This is the upright that carries a palletizing arm. It fills the 900 mm between a foot plate and a head plate, both welded on. Datum: the middle of its lower end, x toward the control cabinet.

The arm loads the top with 1,090 N m for long spells and 1,530 N m at peaks. At the arm's full reach of 1,900 mm, the column's own bending may lower the tool by 1 mm at most. Cables come down inside and leave toward the cabinet through sealed entries made for 25 mm holes: one at y = 0, height 785, the other at y = -35, height 725. An earth bar sits on the opposite face at height 345, on two M5 screws 96 mm apart. The interior must keep out dust and splashes. Surrounding covers leave x from -278 to 124 and y = ±158. Yearly need: 100.

Stiffness governs. Square steel tube of 160 x 160 x 8 has a second moment of 17.8e6 mm⁴. Under 1,090 N m its top tilts by 1.09e6 x 900 / (210,000 x 17.8e6) = 0.00026 rad, which is 0.5 mm at 1,900 mm: half the allowance. The peak moment gives only about 7 MPa, so plain S235 is enough and a cable hole in one wall does no harm.

A closed section also makes the dust-tight cable way by itself, and its flat faces suit the sealed entries and the earth bar. The work is one saw cut at each end, two 25 mm holes in the cabinet side and two M5 threads in the opposite wall, where 8 mm gives ample depth without nuts inside.

The model, in FreeCAD:

```python
"""Column tube."""

import FreeCAD as App
import Part
from FreeCAD import Vector

DECK_Z = 175
COLUMN, COLUMN_WALL, COLUMN_L, COLUMN_PLATE_T = 160, 8, 900, 20
COLUMN_Z = DECK_Z + 2 * COLUMN_PLATE_T
ARM_PORT, AIR_PORT = (0, 1000), (-35, 940)  # y and z of the ways from the column into the cabinet
EARTH_BAR = (110, 12, 10)
COLUMN_EARTH_Z = 560
X = Vector(1, 0, 0)


def both(size):
    return -size, size


def rounded_box(width, height, radius, length):
    box = Part.makeBox(width, height, length, Vector(-width / 2, -height / 2, 0))
    upright = [e for e in box.Edges if e.BoundBox.ZLength > length / 2]
    return box.makeFillet(radius, upright)


def make_box_tube(width, height, wall, length):
    outside = rounded_box(width, height, 2 * wall, length)
    inside = rounded_box(width - 2 * wall, height - 2 * wall, wall, length)
    return outside.cut(inside)


COLUMN_PORTS = [
    Part.makeCylinder(25 / 2, COLUMN_WALL + 2, Vector(COLUMN / 2 + 1, y, z - COLUMN_Z), -X)
    for y, z in (ARM_PORT, AIR_PORT)
]
EARTH_BAR_SCREWS = both(EARTH_BAR[0] / 2 - 7)
COLUMN_EARTH = [
    Part.makeCylinder(5 / 2, COLUMN_WALL + 2, Vector(-COLUMN / 2 - 1, y, COLUMN_EARTH_Z - COLUMN_Z), X)
    for y in EARTH_BAR_SCREWS
]

result = make_box_tube(COLUMN, COLUMN, COLUMN_WALL, COLUMN_L).cut(COLUMN_PORTS + COLUMN_EARTH)
Part.show(result)
```
